As a drone's spray tank empties, air must get in through its screw cap, but liquid must not splash out. The cap also hangs on a strap whose eye turns on the cap's hub. One part should hold the valve and keep the eye on.

Datum: the top of the hub.
- Cap: polypropylene. The hub is 20 mm across and 2.4 mm high, with a central hole right through, 5.3 mm deep, 12 mm across at the top and 12.15 mm below. A moulding stub up to 2.2 mm across may stand proud on the hub, 8 mm from the centre.
- Strap's eye: 20.6 mm bore, 30 mm outside, 2 mm thick. It must turn freely.
- Valve: rubber duckbill, 8.2 mm flange, 2 mm thick, put in from below and pointing down.
- It must not come off in the field.
- Pesticides, sun. 4,000 a year.

Since it must never come off and the cap is polypropylene, I make the button of PP, in a grade stabilised against sunlight, and weld it on. It is a small injection moulding, parted under the head.

The head is 32 mm across and 2.2 mm thick, so it covers the 30 mm eye. The hub is 2.4 mm high and the eye 2 mm thick, which leaves 0.4 mm for the eye to turn.

A stem of 11.9 mm goes 6 mm down through the cap's hole and centres the button. It is bored from below, starting at 8.4 mm and narrowing to 7.6 mm, so the valve's 8.2 mm flange goes in easily and then grips. A 2 mm hole through the head lets the air in.

Under the head runs a groove 0.6 mm deep, centred 8 mm from the axis. It takes the stub on the hub and the weld's flash, so the head can seat flat.

The weld is ultrasonic. If the underside is flat on both sides of the groove, it has no edge to start on, and whatever melts comes off the eye's 0.4 mm. So the head has two pointed rings underneath, 0.5 mm high and 0.6 mm wide at the foot, centred 6.5 and 9.5 mm from the axis. They stand right beside the groove and melt into it: together they hold 15 mm³, and the groove has room for 69. Once they have melted, the head lies on the hub and the eye keeps its 0.4 mm.

CAD program (build123d, mm):

```python
"""Vent button. z = 0 on the cap's hub. It keeps the tether's eye on, and carries the vent valve."""

import math
from build123d import *

HUB_D = 32
HUB_T = 2.2
VENT_D = 12
CAP_GATE_R, CAP_GATE_D = 8, 2.2
WELD_RING_W, WELD_RING_H = 0.6, 0.5  # at the foot; as moulded, for they melt until the head lies on the hub


def figure(plane, corners, inset=0):
    """A closed outline through corners (x, y) or (x, y, radius). An anticlockwise one can be moved inward by inset."""
    points, radii = [], []
    for before, corner, after in zip([corners[-1], *corners], corners, [*corners[1:], corners[0]]):
        here = Vector(corner[:2])
        a, b = (here - Vector(before[:2])).normalized(), (Vector(after[:2]) - here).normalized()
        points.append(here + Vector(-a.Y - b.Y, a.X + b.X) * (inset / (1 + a.dot(b))))
        radius = corner[2] if len(corner) > 2 else 0
        radii.append(radius and max(radius - math.copysign(1, a.cross(b).Z) * inset, min(radius, 1)))
    with BuildSketch(plane) as sketch:
        Polygon(*points, align=None)
        for point, radius in zip(points, radii):
            if radius:
                fillet(sketch.vertices().sort_by_distance(point)[0], radius)
    return sketch.sketch


def spin(profile, mode=Mode.ADD):
    """Revolves a profile of (radius, z) about the z axis."""
    return revolve(figure(Plane.XZ, profile), Axis.Z, mode=mode)


r = VENT_D / 2 - 0.05
half = CAP_GATE_D / 2
trap = [(CAP_GATE_R + half + 0.1, 0), (CAP_GATE_R + half, 0.6), (CAP_GATE_R - half, 0.6), (CAP_GATE_R - half - 0.1, 0)]  # between the two weld rings, for flash and the moulding stub on the hub
outer, inner = trap[0][0], trap[-1][0]  # the weld rings stand at the edges of the trap
with BuildPart() as button:
    spin([(1, HUB_T), (HUB_D / 2, HUB_T, 1), (HUB_D / 2, 0), (outer + WELD_RING_W, 0), (outer + WELD_RING_W / 2, -WELD_RING_H), *trap,
          (inner - WELD_RING_W / 2, -WELD_RING_H), (inner - WELD_RING_W, 0), (r, 0), (r - 0.1, -6), (4.2, -6), (3.85, -4), (3.8, 0), (1, 0)])

result = button.part
```
